Customers may add an M8 inductive switch to the end of our gripper, and it needs a holder that lets them set its height and clamp it by hand tool.

Use the floor of the recess in the housing's end face as datum. The recess is 15.8 mm high, 20.8 mm wide and 1 mm deep, with corners of 2.1 mm radius. Its floor has three M2.5 threads, 5.3 mm deep: two lie 6.6 mm from the upright centre line on the side away from the air ports, 4 mm above and below the recess's centre, and one lies 6.6 mm out on the other side, level with the centre. The switch stands upright, with its axis 5.6 mm out from the recess's floor and on the recess's centre line, and looks up through a window at a target in the jaw. The housing's overhang begins 8 mm above the recess's centre, so the holder must end below it.

The only load is the switch and a tug on its cable. The holder is fitted to every gripper, 1,500 a year, often with no switch in it. Dry indoor air.

Bore, slit and stepped screw holes would take several cuts in metal. At 1,500 a year a mould makes them in one shot, with two slides forming the bore and slit. PA6-GF30 is stiff enough to hold screws and still flexes to clamp.

The block is 15 x 20 x 12 mm and sits in the recess with 0.4 mm on each side and 0.1 mm at the rounded corners, which also stops it turning. Its top ends 0.5 mm below the overhang.

An 8.1 mm bore takes the switch, and a 1 mm slit opens it to one side. Two M2.5 screws on the solid side fix the bracket. A third crosses the slit and draws it shut on the switch, so the height can be changed without loosening the bracket. While the bore is empty, this third screw is only run down until its head touches: tightened further, it would bend the arm across the open slit and could crack it.

The outer sides and the long holes have 0.6 degrees of draft. A hole 8 mm deep, cored from the back between the two fixing screws, thins the heaviest part of the moulding.

CAD program (CadQuery, mm):

```python
"""Sensor bracket. z = 0 lies on the housing; the switch runs along X."""

import cadquery as cq

BRACKET_L = 15
BRACKET_W = 20
BRACKET_H = 12
BRACKET_R = 1
BRACKET_DRAFT = 0.6
BRACKET_BEVEL = 0.4
SWITCH_D, SWITCH_H, SLIT_W = 8.1, 5.6, 1
BRACKET_HOLES = [(-4, -6.6), (4, -6.6), (0, 6.6)]
BRACKET_HOLE_D = 2.95
BRACKET_BORE_D = 4.8
BRACKET_BORE_DEPTH = 2.5
BRACKET_CORE_D, BRACKET_CORE_DEPTH = 2.9, 8

bracket = (
    cq.Workplane("XY")
    .placeSketch(cq.Sketch().rect(BRACKET_L, BRACKET_W).vertices().fillet(BRACKET_R))
    .extrude(BRACKET_H, taper=BRACKET_DRAFT)
    .faces(">Z")
    .edges()
    .chamfer(BRACKET_BEVEL)
)

# the single screw draws the slit shut on the switch
switch = (
    cq.Workplane("YZ")
    .center(0, SWITCH_H)
    .circle(SWITCH_D / 2)
    .extrude(BRACKET_L, both=True)
)
slit = (
    cq.Workplane("YZ")
    .center(BRACKET_W / 2, SWITCH_H)
    .rect(BRACKET_W, SLIT_W)
    .extrude(BRACKET_L, both=True)
)
bracket = bracket.cut(switch).cut(slit)

bracket = (
    bracket.faces(">Z")
    .workplane(origin=(0, 0, 0))
    .pushPoints(BRACKET_HOLES)
    .circle(BRACKET_BORE_D / 2)
    .cutBlind(-BRACKET_BORE_DEPTH)
    .faces(">Z")
    .workplane(origin=(0, 0, 0))
    .pushPoints(BRACKET_HOLES)
    .circle(BRACKET_HOLE_D / 2)
    .cutBlind(-BRACKET_H, taper=BRACKET_DRAFT)
)

# the clamping screw's hole widens again below the slit
clamp_hole = (
    cq.Workplane("XY")
    .pushPoints(BRACKET_HOLES[-1:])
    .circle(BRACKET_HOLE_D / 2)
    .extrude(SWITCH_H, taper=BRACKET_DRAFT)
)
# cored from the back between the two fixing screws
core = (
    cq.Workplane("XY")
    .center(0, BRACKET_HOLES[0][1])
    .circle(BRACKET_CORE_D / 2)
    .extrude(BRACKET_CORE_DEPTH, taper=BRACKET_DRAFT)
)

result = bracket.cut(clamp_hole).cut(core)
```
